This is the fixed half of a folding-arm hinge on a 60 kg drone. One design serves the right tail arm and, turned upside down, the right nose arm.

- Datum: the arm's axis abreast of the fold pin; x outward along the arm, y square to it. At the tail the arm folds clockwise seen from above, toward -y.
- Fold pin: 10 mm, at y -30, leaning 10 degrees from square to the arm, top outward at the tail.
- Latch lever's pin: 6 mm, parallel to it, 24 mm outward of it measured square to the pins, at y 24.
- Both headed pins suit 54 mm over the outer faces. The fold pin is relieved for 1.1 mm under its head. The arm's tongue with its bushes is 40 mm thick and stops 12 mm inward of the fold pin's axis, also measured square to the pin.
- Frame: two decks 40 mm apart; four M5 bolts at x -102 and -132, y -11 ± 17.5. Two 5 mm spring pins stand 8 mm out of the lower deck at the same x, y -11.
- A 20 mm cable plug must pass from frame to arm, with room for slack leads.
- Load: 170 N m of upward bending at the pin.
- 160 a year, outdoors.

A fork takes the tongue, and a stub between the decks takes the bending. The fork is 40.2 mm wide inside, so the tongue has 0.2 mm in all. That leaves cheeks of 6.9 mm. They react 170 / 0.047 = 3.6 kN, which is about 62 MPa on the pin hole under the pin's head, where the pin's relief leaves 5.8 mm to bear. I mill it from 7075-T6, because the fork, the tilted reamed holes and the stub must hold their places to each other.

The stub is 46 mm wide and exactly fills the 40 mm between the decks. A pocket opened from the side away from the fold leaves 3 mm walls and room for slack leads. A second pocket lightens the stub between its bolts. The cable way is 22 mm, and its mouth at the stop face is flared so that the closing faces stay clear of the wires.

Holes for 5 mm spring pins are drilled in both the top and the bottom of the stub, so the same piece locates on the lower deck either way up.

The part in OpenSCAD (millimetres):

```openscad
/* Right hinge bracket. Drawn left-handed, with +y toward the fold, and mirrored at the end.
   z runs along the fold pin and x square to it, so the arm's axis climbs 10 degrees from x on its way out. */

$fn = 96;
eps = 0.01;

LEAN = 10;  // of the fold pins along the arm, so that the folded arms stack
PIN_OFFSET = 30;  // from the arm's axis toward the side that it folds to
FRAME_H = 40;
PIN_D = 10;
LEVER_PIN_D = 6;
CHEEK_IN = 20.1;
CHEEK_OUT = 27;
CHEEK_END = 34;
FORK_FLOOR = -12;
STUB_Y = 11;
STUB_W = 46;
STUB_END = -140;
STUB_BOLTS = [for (x = [-102, -132], y = [-17.5, 17.5]) [x, STUB_Y + y]];
STUB_POCKET = [-95, -26, 17, 43];  // takes the wires' slack: from, to, half height, depth
STUB_WINDOW = [-126, -108];  // lightens the stub between its bolts
STUB_DOWELS = [for (x = [-102, -132]) [x, STUB_Y]];  // spring pins set each bracket on the bottom deck
DOWEL_D = 5;
DOWEL_L = 10;
CABLE_BORE = 22;  // the wires' way runs in one line through fork and tongue
WAY_Y = 6;
WAY_Z = -2.5;
DISH_D = 26;  // its mouth at the stop face is flared, so that the fork and the tongue close clear of the wires
DISH_DEPTH = 4;
LEVER_PIVOT = [24, -24];
CLEAR = 5.5;  // for the M5 stub bolts
HOLE_LEAD = 0.4;  // the chamfer at a reamed hole

DISH_AT = [FORK_FLOOR, WAY_Y, FORK_FLOOR * tan(LEAN) + WAY_Z / cos(LEAN)];

near = STUB_Y - STUB_W / 2;
far = STUB_Y + STUB_W / 2;
heel = (FRAME_H / 2 / cos(LEAN) - CHEEK_OUT) / tan(LEAN);  // where the stub's underside meets the cheek's

// A point of the stub's side view, seen from the pin.
function stub(x, z) = [x * cos(LEAN) - z * sin(LEAN), x * sin(LEAN) + z * cos(LEAN)];

function unit(v) = v / norm(v);

// The arc at corner p, between the directions a and b of its two sides.
function corner_arc(p, a, b, r) =
    let (half = acos(a * b) / 2,
         centre = p + unit(a + b) * r / sin(half),
         from = p + a * r / tan(half) - centre,
         start = atan2(from[1], from[0]),
         sweep = sign(cross(b, a)) * (180 - 2 * half),
         n = ceil(abs(sweep) * $fn / 360))
    [for (i = [0:n]) let (t = start + sweep * i / n) centre + r * [cos(t), sin(t)]];

// Points from corners [u, v], or [u, v, radius] where they are rounded.
function outline(corners) =
    let (n = len(corners), spots = [for (c = corners) [c[0], c[1]]])
    [for (k = [0:n - 1])
        let (p = spots[k],
             a = unit(spots[(k + n - 1) % n] - p),
             b = unit(spots[(k + 1) % n] - p))
        each len(corners[k]) > 2 ? corner_arc(p, a, b, corners[k][2]) : [p]];

function oblong(x0, x1, y0, y1, r) = [[x0, y0, r], [x1, y0, r], [x1, y1, r], [x0, y1, r]];

module prism(corners, start, end) {
    translate([0, 0, start])
        linear_extrude(end - start)
            polygon(outline(corners));
}

// Runs down from the origin, with its chamfer at the top.
module reamed(d, depth) {
    translate([0, 0, -depth - eps])
        cylinder(d = d, h = depth + 2 * eps);
    translate([0, 0, -HOLE_LEAD])
        cylinder(r1 = d / 2, r2 = d / 2 + HOLE_LEAD + eps, h = HOLE_LEAD + eps);
}

module dish() {
    translate(DISH_AT + [eps, 0, 0])
        rotate([0, -90, 0])
            cylinder(r1 = DISH_D / 2 + eps, r2 = DISH_D / 2 - DISH_DEPTH, h = DISH_DEPTH + eps);
}

module bracket_pins() {
    translate([0, PIN_OFFSET, CHEEK_OUT])
        reamed(PIN_D, 2 * CHEEK_OUT);
    translate([LEVER_PIVOT[0], LEVER_PIVOT[1], CHEEK_OUT])
        reamed(LEVER_PIN_D, 2 * CHEEK_OUT);
}

// Along the arm's axis.
module bracket_holes() {
    for (at = STUB_BOLTS)
        translate(at)
            cylinder(d = CLEAR, h = FRAME_H + 2 * eps, center = true);
    for (at = STUB_DOWELS, way = [0, 1])
        translate(at)
            mirror([0, 0, way])
                translate([0, 0, FRAME_H / 2 - DOWEL_L])
                    cylinder(d = DOWEL_D, h = DOWEL_L + eps);
    translate([STUB_END - eps, STUB_Y, 0])
        rotate([0, 90, 0])
            cylinder(d = CABLE_BORE, h = STUB_POCKET[0] - STUB_END + 8 + eps);
    translate([FORK_FLOOR + 3, WAY_Y, WAY_Z])
        rotate([0, -90, 0])
            cylinder(d = CABLE_BORE, h = FORK_FLOOR - STUB_POCKET[1] + 11);
}

module stub_pockets() {
    half = STUB_POCKET[2];
    depth = STUB_POCKET[3];
    for (span = [[STUB_POCKET[0], STUB_POCKET[1]], STUB_WINDOW])
        rotate([90, 0, 0])
            prism(oblong(span[0], span[1], -half, half, 8.5), -near - depth, 1 - near);
}

module left_hinge_bracket() {
    bx = LEVER_PIVOT[0];
    by = LEVER_PIVOT[1];
    difference() {
        intersection() {
            prism([[STUB_END - 10, near], [-12, near, 12], [bx + 1, by - 12, 8.5],
                   [CHEEK_END, by - 3, 4], [CHEEK_END, 31, 1], [10, 31, 6.5],
                   [9, PIN_OFFSET + 10, 2.5], [-7, PIN_OFFSET + 10, 5],
                   [-15, far, 8], [STUB_END - 10, far]], -60, CHEEK_OUT);
            rotate([90, 0, 0])
                prism([stub(STUB_END, FRAME_H / 2), stub(STUB_END, -FRAME_H / 2),
                       [heel, -CHEEK_OUT], [CHEEK_END, -CHEEK_OUT],
                       [CHEEK_END, CHEEK_OUT], [-22, CHEEK_OUT],
                       [each stub(-27, FRAME_H / 2), 8.5]], -50, 50);
        }
        translate([FORK_FLOOR, -50, -CHEEK_IN])
            cube([CHEEK_END + 1 - FORK_FLOOR, 100, 2 * CHEEK_IN]);
        dish();
        bracket_pins();
        rotate([0, -LEAN, 0]) {
            stub_pockets();
            bracket_holes();
        }
    }
}

mirror([0, 1, 0])
    left_hinge_bracket();
```
